- See-saw that trips a circuit breaker as it is moved between its connected and test places.
- Datum: its pivot, a bush 9.9 in diameter with a 4.4 gap for the lever. x runs toward the breaker's middle, z up.
- At x −72 to −75 it passes through a flange slot 4.4 wide and 19 high, whose sill at z −5.5 is its rest.
- A fixed cam 6 thick, x −82 to −88, passes crosswise beneath. Its ramped hump lifts the lever by 8. A side plate stands at x −88.
- Its other end must then press down a finger 4 wide, at x 88.3, z −66. This takes about 21 N (estimate).
- It must fall back by its own weight.
- Keep clear of 8 mm studs at (48, 7) and (−52, −40), and of everything above z −45 beyond x 69.
- 500 a year.

Gravity has to return this lever, so its outline is also its balance.

It is laser cut from 4 mm S355, zinc plated, with the bore reamed to 10. Plate of 4 leaves 0.4 play in the 4.4 gap and slot.

- **Counterweight:** the cam side is a block 41 high that stops 7 above the lower stud. The lever weighs about 0.14 kg with its centre some 7.5 toward the cam, which gives 10 N mm to drop it.
- **Tongue:** 11 high, ending at x −86.5. It covers 4.5 of the cam's 6 and stays 1.5 off the side plate. The slot next to the cam takes the ramp's sideways push.
- **Arm:** it slopes down under the upper stud and the parts beyond x 69 to a foot 9 high.
- **Sole:** it runs 13 past the finger's middle, because the foot shifts about 7 toward the cam as it goes down.

CAD program (CadQuery, mm):

```python
"""Interlock lever."""

import cadquery as cq

SIDE_X = 220
SIDE_T = 4
CAM_T = 6
LOCK_PLAY = 0.5
CAM_LAND = 317
SEESAW_AT = (-128, 323)
SEESAW_T = 4
SEESAW_BORE = 10
LOCK_FINGER_X = -39.7
LOCK_TOE_Z = 257

CAM_X = SIDE_X - SIDE_T - CAM_T / 2

tip, under = -CAM_X - 1.5 - SEESAW_AT[0], CAM_LAND + LOCK_PLAY - SEESAW_AT[1]
foot, sole = LOCK_FINGER_X - SEESAW_AT[0], LOCK_TOE_Z - SEESAW_AT[1]

# x, z and the radius that rounds the corner
corners = [
    (tip, -under, 3), (tip, under, 1), (-67, under, 2), (-65, -29, 4), (-30, -29, 8), (-5, -10, 10), (64, sole, 10),
    (foot + 13, sole, 2), (foot + 13, sole + 9, 4), (70, sole + 9, 8), (4, 12, 10), (-67, 12, 4), (-67, -under, 2),
]

# a see-saw: as the cam lifts its heavier end, its foot treads on the interlock finger
lever = cq.Workplane("XZ").polyline([(x, z) for x, z, r in corners]).close().extrude(SEESAW_T / 2, both=True)
for x, z, r in corners:
    lever = lever.edges("|Y").edges(cq.selectors.NearestToPointSelector((x, 0, z))).fillet(r)

lever = lever.cut(cq.Workplane("XZ").circle(SEESAW_BORE / 2).extrude(SEESAW_T, both=True))

result = lever
```
